Inside a battery cartridge's tray, something must hold ten blocks away from the rear wall, and something must protect the plug that sticks out behind. One piece is to do both. In mm: y back from the inner face of the tray's rear wall, z from the tray's underside, x from its centre.

- Tray: side walls' inner faces at x ±95, floor's top at z 1. The rear wall is 1 thick and only reaches x ±92.5, which leaves a gap at each side.
- Blocks push on a foam face 184 wide, z 1.5 to 33.5, at y −19. They weigh 19.5 kg: 191 N with the tray tipped on end, and several times that when it is stopped hard.
- The rear wall is stopped from outside by buttons 6 across at x ±70, z 33.
- Wires and a fuse holder fill the space above z 37.
- Plug: tip at y 30, x ±21, z 53.
- A bulkhead stands 4 behind the tray, and the plug enters a socket in it. For this piece it has two openings, 6 wide, at x ±94.25 and z 8 to 33; through these, up to 50 is free behind the tray.
- 16,000 a year.

The blocks need a broad flat face, and their push has to reach the buttons outside without bulging a 1 mm wall. I make a channel in 1.5 mm galvanised steel. Its web stands at y −19 and covers z 3 to 35. Flanges at top and bottom run back to 0.3 mm from the rear wall. Under a hard stop the upper flange closes that gap and bears on the wall level with the buttons.

At each end the web turns into a leg 19 mm high, lying against the tray's side. The legs are spot-welded there, so they tie the two sides together. They pass through the gaps beside the rear wall, then through the bulkhead's openings with 2.25 mm to spare at each side and 3 above and below, and end at y 35, 5 mm beyond the plug. A flat surface met squarely therefore touches steel first. They don't protect the plug if the tray is tilted, and aren't feet to stand it on. Their ends are rounded at 4 mm.

The piece is blanked from coil and bent on the brake; the zinc saves painting.

The model, in FreeCAD:

```python
"""End stop. A channel between the last spacer and the tray's rear wall. Its legs tie the tray's sides, and reach past the plug to guard it.
Here y = 0 is the outside of the tray's front; the inner face of its rear wall is at y = BACK, 581."""

import FreeCAD as App
import Part
from FreeCAD import Vector

TRAY_W = 192
TRAY_L = 582
TRAY_T = 1
BLOCK = (90, 101, 70)
FRONT_GAP = 6
ROW_GAP = 10
ROW_YS = [TRAY_T + FRONT_GAP + k * (BLOCK[1] + ROW_GAP) for k in range(5)]
STACK_END, BACK = ROW_YS[-1] + BLOCK[1], TRAY_L - TRAY_T
STOP_Y, STOP_T, STOP_H, LEG_Z, LEG_OUT = STACK_END + ROW_GAP, 1.5, 35, (11, 30), 34  # end stop behind the blocks, and its legs

X, Z = Vector(1, 0, 0), Vector(0, 0, 1)


def block(x, y, z):
    """A box between the given (low, high) limits on each axis."""
    return Part.makeBox(x[1] - x[0], y[1] - y[0], z[1] - z[0], Vector(x[0], y[0], z[0]))


def fillet_at(shape, radius, direction, y):
    """Round the edges that run along direction at the given y."""
    edges = [
        e for e in shape.Edges
        if all(abs(v.Y - y) < 1e-5 for v in e.Vertexes)
        and abs(e.tangentAt(e.FirstParameter).dot(direction)) > 0.999
    ]
    return shape.makeFillet(radius, edges)


side, tip = TRAY_W / 2 - TRAY_T, TRAY_L + LEG_OUT

# legs, bent round the tray's width
legs_inside = block((STOP_T - side, side - STOP_T), (STOP_Y + STOP_T, tip + 1), LEG_Z)
legs_inside = fillet_at(legs_inside, STOP_T, Z, STOP_Y + STOP_T)
legs = block((-side, side), (STOP_Y, tip), LEG_Z)
legs = fillet_at(legs, 2 * STOP_T, Z, STOP_Y).cut(legs_inside)
legs = fillet_at(legs, 4, X, tip)

# channel, open towards the rear wall
channel_inside = block((10 - side, side - 10), (STOP_Y + STOP_T, BACK + 1), (3 * TRAY_T + STOP_T, STOP_H - STOP_T))
channel_inside = fillet_at(channel_inside, STOP_T, X, STOP_Y + STOP_T)
channel = block((10 - side, side - 10), (STOP_Y, BACK - 0.3), (3 * TRAY_T, STOP_H))
channel = fillet_at(channel, 2 * STOP_T, X, STOP_Y).cut(channel_inside)

result = legs.fuse(channel).removeSplitter()
Part.show(result)
```
